- Spacer between a rotor shaft's flange and the inner ring of its upper ball bearing, in a drone motor.
- Datum: the bearing's upper face. The flange's underside is 9 mm above it.
- The shaft is 30 mm in diameter and runs into the flange by a fillet of 3 mm radius, from a relief of 29.4 mm.
- The bearing's inner ring is 30 mm inside and 38.2 mm outside, with a 1 mm corner at its bore. Seal and outer ring must stay free.
- A fixed lip with a 48 mm bore surrounds the space from 0 to 2 mm.
- Axial load: about 40 kN of clamp from an M10 screw, plus 1.2 kN of rotor thrust.
- Turns with the shaft at up to 2,300 rpm, in damp air.
- Yearly need: 800.

The bearing needs a square shoulder, but the flange that could give one runs into the shaft by a 3 mm fillet. This ring bridges it. A 3 mm chamfer at the flange end of the bore clears the fillet, and the ring bears on the flange outside it.

At the bearing end the nose is 38 mm across, just under the inner ring's 38.2, so it touches nothing that stands still. Above the nose it widens to 44 mm. That wins back the contact area lost to the chamfer, and still passes the 48 mm lip.

The corner of the bearing's bore leaves the nose a contact from 32 to 38 mm, or 330 mm². Clamp and thrust press it with 41,200 N / 330 mm² = 125 MPa. Unhardened 303 yields at 190 MPa or more and carries that, resists damp and cuts freely. Nose, bore and bearing face are turned in one chucking, so they run true to each other. The ring is then turned round in soft jaws, with its bearing face flat on their step, and the flange face is cut parallel to it within 0.01 mm: only then does the flange hold the bearing square. The bore is 30.1 mm and slips over the shaft.

The part in CadQuery (millimetres):

```python
"""Shoulder ring. It bridges the shaft's fillet, and gives the upper bearing a square shoulder."""

import cadquery as cq

BEARING_BORE = 30
BEARING_W = 13
BEARING_Z = (0, 56)
VANE_Z = 78
SHAFT_FILLET = 3
SHOULDER_RING = (38, 44)

BEARING_TOP = BEARING_Z[1] + BEARING_W
SLIP_BORE = BEARING_BORE + 0.1
SHOULDER_L = VANE_Z - BEARING_TOP
SHOULDER_OUTSIDE = [(SHOULDER_RING[0] / 2, 0), (SHOULDER_RING[0] / 2, 1), (SHOULDER_RING[1] / 2, 4), (SHOULDER_RING[1] / 2, SHOULDER_L)]
SHOULDER_BORE = [(SLIP_BORE / 2 + SHAFT_FILLET, SHOULDER_L), (SLIP_BORE / 2, SHOULDER_L - SHAFT_FILLET), (SLIP_BORE / 2, 0)]

shoulder_ring = (
    cq.Workplane("XZ")
    .polyline([*SHOULDER_OUTSIDE, *SHOULDER_BORE])
    .close()
    .revolve(360, (0, 0), (0, 1))
)

result = shoulder_ring
```
